Please close the opening in the front of a trolley's control box. It is 128 x 73 with corners of radius 8, in 1.2 mm painted steel sheet. Behind it sits a radio board that takes bearings at 6.5 GHz, so the piece must let radio through, and it should hide the board from view. The outside is to be flush, so that it wipes clean and gives fingers no edge to pick at.

It goes in from the rear. Around the opening at least 11 mm of flat sheet is free on every side, and there is 12 mm of depth behind the sheet before the board's parts begin. Pushes from outside must not drive it in. The box lives indoors and is wiped with mild cleaner. 400 a year.

Black cast acrylic passes radio, hides the board and comes in 3 mm sheet. At 400 a year it is routed, which needs no mould.

The piece has a step. The front 1.2 mm, the thickness of the steel, fills the opening and lies flush. It is 127 x 72, so 0.5 mm is free all round for paint and for the plastic's greater expansion. The remaining 1.8 mm forms a flange of 144 x 89, which laps the sheet by 8 mm on each side and stays within the 11 that are free.

The flange is bonded to the inside of the panel. A push from outside loads that bond in peel, so I make the lap wide: about 3,300 mm² of glue in all. No screws show. The corners follow the opening's, at 7.5 on the step and 16 on the flange.

The model, in CadQuery:

```python
"""Window."""

import cadquery as cq

THIN = 1.2  # the control box's steel sheet
WINDOW = (128, 73)
WINDOW_R = 8
WINDOW_T, WINDOW_LAP, WINDOW_PLAY = 3, 8, 0.5

flange = (
    cq.Workplane("XY")
    .rect(WINDOW[0] + 2 * WINDOW_LAP, WINDOW[1] + 2 * WINDOW_LAP)
    .extrude(THIN - WINDOW_T)
    .edges("|Z")
    .fillet(WINDOW_R + WINDOW_LAP)
)
# this step lies flush in the panel
step = (
    cq.Workplane("XY")
    .rect(WINDOW[0] - 2 * WINDOW_PLAY, WINDOW[1] - 2 * WINDOW_PLAY)
    .extrude(THIN)
    .edges("|Z")
    .fillet(WINDOW_R - WINDOW_PLAY)
)

result = flange.union(step)
```
